- Moving disc of a magnetic holding brake. It is pulled against two ring-shaped poles and stops the shaft by friction.
- Datum: the friction plane. The poles' faces span 52 to 66 mm and 96 to 105 mm diameter, and flux passes through this part from one to the other.
- It slides 0.3 mm along a hub of 43.9 mm.
- On its back lies a flat spring, 0.76 mm thick, held by four 4 mm rivets on a 75 mm circle. Their grip is 4 mm in all; the heads are 7 mm across and 2.4 mm high.
- Halfway between the rivets, four M4 screws join the spring to the hub. Their heads, 7 mm across and 4 mm high, point into this part and must not touch it.
- Pull 3,000 N, torque 39 Nm, dry. 1,200 a year.

Flux sets the thickness. The inner pole's face has about 1,300 mm², and the disc has to carry as much outwards through the ring of holes. At 8 mm thick, some 1,420 mm² remains there. S235 carries that flux well, and the friction face is hardened and ground.

The disc is turned from bar to 105 mm, matching the outer pole, with a 44 mm bore that runs on the hub with 0.1 mm of play. The rivet holes are counterbored 8 mm wide and 4.76 mm deep from the friction side. That leaves 3.24 mm of steel, which with the spring makes the 4 mm grip, and it buries the heads well below the face. Four plain 8 mm holes clear the hub screws' heads. All eight lie between the two pole faces, so none of them cuts into the friction area.

CAD program (CadQuery, mm):

```python
"""Brake armature."""

import cadquery as cq

OUTER_FACE_D = 105
ARMATURE_T = 8
SPRING_T = 0.76
SPRING_POINTS = 4
HUB_D = 44
RIVET_HOLE = 4.1
RIVET_CIRCLE = 75
RIVET_GRIP = 4
RIVET_ROOM = 8

ARMATURE_SINK = ARMATURE_T + SPRING_T - RIVET_GRIP

armature = (
    cq.Workplane("XY")
    .circle(OUTER_FACE_D / 2)
    .circle(HUB_D / 2)
    .extrude(ARMATURE_T)
    .faces("<Z or >Z")
    .edges()
    .chamfer(0.3)
    .faces("<Z")
    .workplane(origin=(0, 0, 0))
    .polarArray(RIVET_CIRCLE / 2, 180 / SPRING_POINTS, 360, SPRING_POINTS)
    .cboreHole(RIVET_HOLE, RIVET_ROOM, ARMATURE_SINK)
    .faces("<Z")
    .workplane(origin=(0, 0, 0))
    .polarArray(RIVET_CIRCLE / 2, 0, 360, SPRING_POINTS)
    .hole(RIVET_ROOM)
)

result = armature
```
